Two of these, back to back on the wheel's middle plane, hold a solid tyre on a light range vehicle. The tyre's bore is 100 mm and its base 92 wide; it should be gripped by 1 mm all round and at each side, and its base can be held up to a diameter of 136. The wheel sits on a hub with an 80 mm face, a pilot of 39.8 that stands out 20, and five M8 threads on a 64 mm circle, while a fixed bearing housing of 76 mm diameter reaches to within 24 mm of the middle plane; the pair takes 103 N m of drive and a bending moment of 175 N m in a side skid, outdoors, and 320 halves are needed a year.

A solid tyre can't be levered over a flange, so the rim is split at its middle. Both halves have the same shape, and one mandrel serves all 320 a year. That suits spinning, where a press would need a matched pair of tools.

The sheet is 3 mm 5052 aluminium, which spins well and weighs a third of steel. The barrel is 102 mm outside, which gives the 1 mm grip in the tyre's bore. The flange's inner face lies 45 mm from the middle plane, so two halves squeeze the 92 mm base to 90. The flange is 134 mm across.

Inside, the barrel leaves 96 mm, which clears the bearing housing by 10 all round. Bends have an inside radius of 5, and the web stays flat out to 86 mm, so the hub's 80 mm face bears fully. A 40 mm bore centres on the pilot, and five 9 mm holes pass the bolts.

The model, in build123d:

```python
"""Rim half. Half of a split 4 inch rim; two stand back to back."""

import math
from build123d import *

HULL_L = 880
CLEAR = {2.5: 2.9, 3: 3.4, 4: 4.5, 5: 5.5, 6: 6.6, 8: 9, 10: 11}
RIM_D, RIM_FLANGE_D, RIM_HALF, RIM_T, RIM_BEND = 102, 134, 48, 3, 5
WHEEL_PCD, WHEEL_BOLTS, PILOT_D = 64, 5, 40


def polar(r, angle):
    return r * math.cos(math.radians(angle)), r * math.sin(math.radians(angle))


def circle_of(diameter, count, start=0):
    return [polar(diameter / 2, start + 360 * k / count) for k in range(count)]


def beside(points, t):
    """The polyline that runs t to the left of the given one."""
    ways = [(Vector(b) - Vector(a)).normalized() for a, b in zip(points, points[1:])]
    lefts = [Vector(-w.Y, w.X) for w in ways]
    return [tuple(Vector(p) + (a + b) * (t / (1 + a.dot(b))))[:2] for p, a, b in zip(points, [lefts[0], *lefts], [*lefts, lefts[-1]])]


def bent_section(points, t, radius, plane=Plane.XY):
    """Section of a sheet bent with that inside radius; the metal lies left of the points."""
    other = beside(points, t)
    with BuildSketch(plane) as sketch:
        with BuildLine():
            Polyline(*points, *other[::-1], close=True)
        make_face()
        for a, b, c, opposite in zip(points, points[1:], points[2:], other[1:]):
            left = (Vector(b) - Vector(a)).cross(Vector(c) - Vector(b)).Z > 0
            for corner, r in ((b, radius + t * left), (opposite, radius + t * (not left))):
                fillet(sketch.vertices().sort_by_distance(corner)[0], r)
    return sketch.sketch


def holes(points, d, plane=Plane.XY):
    """Through holes in the part that is being built."""
    with Locations(*[plane * Pos(*p) for p in points]):
        Hole(d / 2, depth=HULL_L)


WHEEL_HOLES = circle_of(WHEEL_PCD, WHEEL_BOLTS, 180)
RIM_PROFILE = [(PILOT_D / 2, 0), (RIM_D / 2, 0), (RIM_D / 2, RIM_HALF - RIM_T), (RIM_FLANGE_D / 2, RIM_HALF - RIM_T)]

with BuildPart() as rim:
    revolve(bent_section(RIM_PROFILE, RIM_T, RIM_BEND, Plane.XZ), Axis.Z)
    holes(WHEEL_HOLES, CLEAR[8])

result = rim.part
```
